Design the plate that carries the electrical units in a robot's control cabinet. It is lowered into the cabinet and fixed from above, and the units are then mounted on it.

Positions are (across, along) in mm from the plate's middle.

- Six M5 standoffs that rise 8 mm above the cabinet's floor: across ±150, along −283, 0 and 283.
- Each unit has two M4 lugs, spaced across about its middle. Three amplifiers (8, −240), (8, −172), (8, −104) and the controller (8, 20): 206 apart. Braking resistor (8, −48): 181. Power supply (−62, 95): 141. Motion monitor (88, 95) and safety relay (−37, 155): 116. Contactor (83, 155): 86. Line filter (−12, 210) and terminal strip (−12, 255): 166.
- The units weigh 9.4 kg together and must be replaceable from above.
- An M5 earth point at (108, 225), in bare metal.
- The cabinet's floor is 642 mm long and 412 mm wide inside.
- Dry indoor air up to 40 °C; 400 a year.

Eleven units need 22 threads that can be used from above, and good electrical contact. I take a flat 3 mm galvanised sheet of 324 × 590 mm. The zinc protects it without paint, so the earth stud and the units' lugs sit on bare, conducting metal.

A 3 mm sheet is thin for an M4 thread that will be used again at each repair. The lug holes are therefore 5.4 mm, for clinch nuts pressed in from below. Nuts and screw tips stand about 2 mm under the plate, and the 8 mm above the floor leave room for them.

Six 5.5 mm holes fit the standoffs, with 12 mm from hole centre to edge. The middle pair halves the long span under 9.4 kg of units. A 5 mm hole takes the pressed earth stud.

Everything is a through hole in one flat sheet, so laser cutting finishes the outline and all 29 holes in one operation. The corners are rounded to 6 mm for the hands that lower it in.

The model, in CadQuery:

```python
"""Mounting plate. x runs across and y along; the plate's middle is at x = -208, y = 0, and its underside is z = 0."""

import cadquery as cq

SIDES = (-1, 1)
CLEAR = {3: 3.4, 4: 4.5, 5: 5.5, 6: 6.6, 8: 9, 10: 11, 16: 18}
CLINCH_HOLE = {4: 5.4, 5: 6.4}
MOUNT_X = -208
MOUNT_SIZE = (324, 590)
MOUNT_T = 3
MOUNT_SPOTS = [(MOUNT_X + i * 150, y) for i in SIDES for y in (-283, 0, 283)]
LUG = 16
EARTH_SPOT = (-100, 225)
UNITS = {"Servo amplifier": ((190, 55, 170), [(-200, -240), (-200, -172), (-200, -104)]),
         "Braking resistor": ((165, 30, 60), [(-200, -48)]),
         "Controller": ((190, 70, 130), [(-200, 20)]),
         "Power supply": ((125, 50, 125), [(-270, 95)]),
         "Motion monitor": ((100, 45, 115), [(-120, 95)]),
         "Safety relay": ((100, 45, 115), [(-245, 155)]),
         "Contactor": ((70, 45, 85), [(-125, 155)]),
         "Line filter": ((150, 40, 70), [(-220, 210)]),
         "Terminal strip": ((150, 26, 45), [(-220, 255)])}


def lug_spots(units):
    return [(a + i * (size[0] + LUG) / 2, b) for size, spots in units.values() for a, b in spots for i in SIDES]


result = (
    cq.Workplane("XY")
    .center(MOUNT_X, 0)
    .rect(*MOUNT_SIZE)
    .extrude(MOUNT_T)
    .edges("|Z")
    .fillet(6)
    .faces(">Z")
    .workplane(origin=(0, 0, 0))
    .pushPoints(MOUNT_SPOTS)
    .hole(CLEAR[5])
    .pushPoints(lug_spots(UNITS))
    .hole(CLINCH_HOLE[4])
    .pushPoints([EARTH_SPOT])
    .hole(5)
)
```
